Each wheel drive of a robotic mower has a gear case. This part closes it, holds the outer wheel bearing and fixes the drive to the chassis wall. Datum: axle line, with z=0 at the joint with the case, positive outward; mm.
- Case rim: 78 wide, from 39 below the axle to 67 above. 3.5 mm screws at (±30,−31) and (±27,36), in slots 5.7 wide and 1.7 deep that point at the axle.
- Bearing 28 x 8, outer face at z=8, with up to 400 N radial load. A 15 mm shaft collar passes outward.
- Chassis wall: inner face at z=10.3 level with the axle, leaning outward by 0.6° toward the top, with a 22 mm hole on the axle, in line with the shaft seal's seat. 4.2 mm screws come from outside at (±28,0) and (0,28).
- Wheel torque peaks at 5 Nm.
- 80,000 a year, fitted without adjustment.

Bearing, seal and case must share one axis without adjustment, so this part lines up all three. It is injection moulded in PA6-GF30, which is stiff and holds thread-forming screws. The bearing seat is bored to 27.94 mm after moulding, because a press fit needs closer size than the mould gives.

A 21.7 mm spigot enters the wall's hole by 1.7 mm and centres the drive on the seal. Toward the case, four 5.6 mm collars enter the slots. As the slots point at the axle, case and cover may shrink differently and still stay centred.

The plate is 2.5 mm thick. Three bosses reach the chassis wall, each with a rib toward the bearing housing. At 5 Nm they share 5/0.028 = 179 N, about 60 N each. The bore through the spigot is 17 mm at its narrow end, which leaves 1 mm round the shaft's collar.

The model, in CadQuery:

```python
"""Gear cover. Its spigot centres the bearings on the seal's seat in the chassis."""

import math
import cadquery as cq

FINE_DRAFT = math.tan(math.radians(0.6))  # ribs, bosses and hidden walls
SIDES = (-1, 1)
WALL = 2.5
PILOT = {2.9: 2.3, 3.5: 2.8, 4.2: 3.3}  # holes for thread-forming screws
FLOOR = 104
TUB_WALL = 3.2
TUB_HALF = 147
AXLE_Z = 102
CASE_Y = 118.5
CASE_DEPTH = 15
COVER_Y = CASE_Y + CASE_DEPTH
CASE_SCREWS = [(s * u, v) for s in SIDES for u, v in ((30, -31), (27, 36))]
MOUNT_SCREWS = [(-28, 0), (28, 0), (0, 28)]
SPIGOT = 22
SPIGOT_DEPTH = 1.7
COVER_SEAT = 27.94


def cone(x, y, tip, root, d, draft=FINE_DRAFT):
    """An upright boss or cored hole, d across at its tip and wider at its root."""
    height = abs(root - tip)
    return cq.Solid.makeCone(
        d / 2, d / 2 + height * draft, height, cq.Vector(x, y, tip), cq.Vector(0, 0, root - tip)
    )


def pilot(x, y, mouth, bottom, size):
    """The cored hole for a thread-forming screw of that size."""
    return cone(x, y, bottom, mouth, PILOT[size] + 0.1 - 2 * abs(mouth - bottom) * FINE_DRAFT)


def rib(u, v, tip, root, t=1.4):
    """An upright rib from the centre boss toward the screw at (u, v), t thick at its tip."""
    reach_out = math.hypot(u, v)
    spread = 2 * (tip - root) * FINE_DRAFT
    return (
        cq.Workplane("XY", origin=(0, 0, root))
        .center(reach_out * (0.55 + 0.9) / 2, 0)
        .rect(reach_out * (0.9 - 0.55) + spread, t + spread)
        .extrude(tip - root, taper=math.degrees(math.atan(FINE_DRAFT)))
        .rotate((0, 0, 0), (0, 0, 1), math.degrees(math.atan2(v, u)))
    )


def tub_inner_face(z):
    """Where the inside of the side wall lies at that height."""
    return TUB_HALF - TUB_WALL + (z - FLOOR) * FINE_DRAFT


def reach(v):
    return tub_inner_face(AXLE_Z + v - 4) - COVER_Y


CASE_PLAN = [(-39, -39, 37), (39, -39, 37), (39, 18, 30), (21, 67, 18), (-21, 67, 18), (-39, 18, 30)]

cover = cq.Workplane("XY").polyline([(x, y) for x, y, _ in CASE_PLAN]).close().extrude(WALL)
for x, y, radius in CASE_PLAN:
    cover = cover.edges(cq.selectors.NearestToPointSelector((x, y, WALL / 2))).fillet(radius)

screws = cq.Workplane("XY").pushPoints(CASE_SCREWS)
cover = cover.union(screws.circle(8.2 / 2).extrude(WALL))
cover = cover.union(
    cq.Workplane("XY").pushPoints(CASE_SCREWS).circle(5.6 / 2).extrude(-1.5)
)  # collars that locate it

cover = cover.union(cone(0, 0, 10, WALL, 32.6))
cover = cover.union(cone(0, 0, reach(4) + SPIGOT_DEPTH, 10, SPIGOT - 0.3))
for u, v in MOUNT_SCREWS:
    cover = cover.union(cone(u, v, reach(v), WALL, 8.2)).union(rib(u, v, 8, WALL, 1.6))

cover = (
    cover.cut(cq.Workplane("XY").circle(COVER_SEAT / 2).extrude(8))
    .cut(cq.Workplane("XY").circle(23 / 2).extrude(8.5))
    .cut(cone(0, 0, 13, 8, 17))
    .cut(cq.Workplane("XY", origin=(0, 0, -2)).pushPoints(CASE_SCREWS).circle(3.7 / 2).extrude(WALL + 2))
)
for u, v in MOUNT_SCREWS:
    cover = cover.cut(pilot(u, v, 11, 0.9, 4.2))

result = cover
```
